This die backs a 6 mm eyelet, with a flange just under 14 mm across, while a lower die 16 mm below the ram-side seat rolls its barrel; up to 4.9 kN passes through. All heights run down from that upper seat, on which a 15 mm collar presses: a plug 9.9 mm across enters for 7 mm and is locked by an M4 cone-point screw, 6 mm long, at 3 mm, whose point sits 1.65 mm deep in a dimple in the plug; below it sits a split gripping pin, with a head 9.6 mm across and 2.5 mm thick and a stem 6 mm long that spreads to 6.2 mm, which must stand 3 mm out of the die and be able to rise by those 3 mm. Cloth lies against the lower face and mustn't be marked outside the eyelet; the yearly need is 4,000.

The body is a hollow C45 turning, 19 mm across and 16 mm high, hardened and ground on its working face and nickel plated.

A 10 mm bore, 13 mm deep, takes plug and gripping pin. It leaves a 3 mm floor, so a 6 mm stem stands out by 3 mm, and 3.5 mm of free height above the pin's head, enough for its rise. The floor's 6.2 mm hole limits how far the pin spreads.

A ring 0.3 mm deep is sunk in the face to seat the eyelet's neck and crown. Its inner wall is rounded at 1 mm, so it enters the neck, centres the eyelet and pushes the barrel down. The face is flat to 15 mm, just past the flange, and then falls back 0.5 mm to the rim, to keep the edge off the cloth.

The wall is 4.5 mm thick, enough thread for the M4 screw, whose outer end stays just below the surface.

The model, in CadQuery:

```python
"""Upper die, drawn upward from its working face at z = 0; the upper seat is at z = 16. The dish's rounded inner wall enters the eyelet's neck, centres it and drives the barrel."""

import cadquery as cq

CHAMFER = 0.3
DIE_D = 19
UPPER_H = 16
DISH_AT, DISH_W, DISH_DEPTH, NECK_R = 4.5, 3, 0.3, 1  # ring seat for the eyelet's neck and crown
FACE_D, FACE_RELIEF = 15, 0.5  # outside the flange the upper die falls back from the cloth
BORE_D, FLOOR_T, NOSE_HOLE_D = 10, 3, 6.2
LOCK_D = 4
LOCK_DROP = 3
LOCK_ANGLE = 195

die = (
    cq.Workplane("XZ")
    .polyline([
        (0, 0),
        (FACE_D / 2, 0),
        (DIE_D / 2, FACE_RELIEF),
        (DIE_D / 2, UPPER_H - CHAMFER),
        (DIE_D / 2 - CHAMFER, UPPER_H),
        (0, UPPER_H),
    ])
    .close()
    .revolve(360, (0, 0, 0), (0, 1, 0))
    .faces(">Z")
    .workplane(origin=(0, 0, UPPER_H))
    .cboreHole(NOSE_HOLE_D, BORE_D, UPPER_H - FLOOR_T)
)

dish_section = (
    cq.Sketch()
    .push([(DISH_AT, DISH_DEPTH - DISH_W / 2)])
    .rect(DISH_W, DISH_W)
    .reset()
    .vertices()
    .fillet(NECK_R)
)
dish = cq.Workplane("XZ").placeSketch(dish_section).revolve(360, (0, 0, 0), (0, 1, 0))

lock_hole = (
    cq.Workplane("YZ", origin=(0, 0, UPPER_H - LOCK_DROP))
    .circle(LOCK_D / 2)
    .extrude(DIE_D)
    .rotate((0, 0, 0), (0, 0, 1), LOCK_ANGLE)
)

result = die.cut(dish).cut(lock_hole)
```
